This part closes the outer end of a robot's wheel hub, which turns round a fixed motor and brake, and carries the hub's outer bearing; 300 are needed a year. The datum is the hub's rim face: bore 76 mm, outside 88 mm, both edges chamfered 1 mm, four M3 threads on an 82 mm circle. The bearing, 28 mm outside and 8 mm wide, reaches from 7 mm inside the rim to 1 mm outside it and loads its seat with up to 480 N. The brake's body ends 8 mm inside the rim. Its disc, 10 to 12 mm inside, has three 4.2 mm holes on a 40 mm circle and must be driven with 2.4 N m, though it can only be lined up once the hub is shut. A plastic cap with a 92.2 mm bore pushes on over the outside and must hold by grip. Rain and dust must stay out.

Bearing seat, spigot and seal grooves must share one axis, so the cover is turned from 6061 with all three in one chucking, then anodised.

A 75.96 mm spigot, 7 mm deep, centres it in the hub and stops 1 mm short of the brake. An O-ring groove in the spigot seals the bore. The bearing presses into a blind seat; a 22 mm recess behind it keeps the inner ring free, and 2 mm of metal closes the end.

The brake's disc is driven by three pins pressed in from outside after closing, with the disc's holes in sight. Each carries only 2.4 / (3 × 0.02) = 40 N. Their 3.97 mm holes pass through the full 11 mm, which gives a long grip.

The 92 mm rim has a second groove, whose O-ring holds the cap. Pushing the cap on would trap air, so a 1.5 mm hole at 43 mm radius lets it out, outside the spigot's seal. The hub's rim covers the inner half of this hole; the outer half opens over the rim's outer chamfer, which the hub must therefore keep.

The part in FreeCAD (millimetres):

```python
"""Hub cover. z runs outward along the axle, and the hub's rim face is at z = 28."""

import math
import FreeCAD as App
import Part
from FreeCAD import Vector


def sin(degrees):
    return math.sin(math.radians(degrees))


def cos(degrees):
    return math.cos(math.radians(degrees))


def pair(half, centre=0):
    return (centre - half, centre + half)


def circle_of(count, diameter, start=0, centre=(0, 0)):
    turns = [start + 360 * k / count for k in range(count)]
    return [(centre[0] + diameter / 2 * cos(a), centre[1] + diameter / 2 * sin(a)) for a in turns]


CLEAR = {3: 3.4, 4: 4.5, 5: 5.5, 6: 6.6}  # ISO 273 medium
LEAD_IN = 0.5
TIGHT = 0.016
TYRE_W = 56
HUB_BORE = 76
COVER_D = 92
COVER_T = 4
COVER_IN = 21
COVER_SCREWS = circle_of(4, 82, 45)
BRAKE_PINS = circle_of(3, 40)
BRAKE_PIN_D = 4
HUB_RING_Z = 24.5
O_RING_GROOVE = (2.7, 1.55)
CAP_RING_Z = 30
CAP_GROOVE = (2, 1)
CAP_VENT, CAP_VENT_D = circle_of(1, 86), 1.5  # lets the air out from under the cap, outside the hub's O-ring
BEARINGS = {"6001": (12, 28, 8), "6003": (17, 35, 10), "688": (8, 16, 5), "6800": (10, 19, 5), "6806": (30, 42, 7)}


def at_z(z, spots):
    return [Vector(x, y, z) for x, y in spots]


def turned(corners):
    """A round piece: the half section (radius, z), revolved about z."""
    points = [Vector(r, 0, z) for r, z in corners]
    face = Part.Face(Part.makePolygon(points + points[:1]))
    return Part.makeSolid(face.revolve(Vector(0, 0, 0), Vector(0, 0, 1), 360))


def holes(spots, d, depth, lead_in=0):
    """Tools for holes that go down from spots."""
    mouth = [(d / 2, -lead_in), (d / 2 + lead_in, 0)] if lead_in else [(d / 2, 0)]
    tool = turned([(0, 0), (0, -depth), (d / 2, -depth), *mouth])
    return [tool.translated(spot) for spot in spots]


seat, width = BEARINGS["6001"][1] - TIGHT, BEARINGS["6001"][2]
rim, spigot = TYRE_W / 2, HUB_BORE / 2 - 0.02
top = rim + COVER_T
groove, root = pair(O_RING_GROOVE[0] / 2, HUB_RING_Z), spigot - O_RING_GROOVE[1]
cap_groove, cap_root = pair(CAP_GROOVE[0] / 2, CAP_RING_Z), COVER_D / 2 - CAP_GROOVE[1]

cover = turned([
    (0, top), (COVER_D / 2 - 0.3, top), (COVER_D / 2, top - 0.3),
    (COVER_D / 2, cap_groove[1]), (cap_root, cap_groove[1]), (cap_root, cap_groove[0]), (COVER_D / 2, cap_groove[0]),
    (COVER_D / 2, rim), (spigot, rim),
    (spigot, groove[1]), (root, groove[1]), (root, groove[0]), (spigot, groove[0]),
    (spigot, COVER_IN + LEAD_IN), (spigot - LEAD_IN, COVER_IN),
    (seat / 2 + LEAD_IN, COVER_IN), (seat / 2, COVER_IN + LEAD_IN),
    (seat / 2, COVER_IN + width), (11, COVER_IN + width),
    (11, COVER_IN + width + 1), (0, COVER_IN + width + 1),
])
tools = holes(at_z(top, COVER_SCREWS), CLEAR[3], COVER_T)
tools += holes(at_z(top, CAP_VENT), CAP_VENT_D, COVER_T)
tools += holes(at_z(top, BRAKE_PINS), BRAKE_PIN_D - 0.03, top - COVER_IN, LEAD_IN)

result = cover.cut(tools).removeSplitter()
Part.show(result)
```
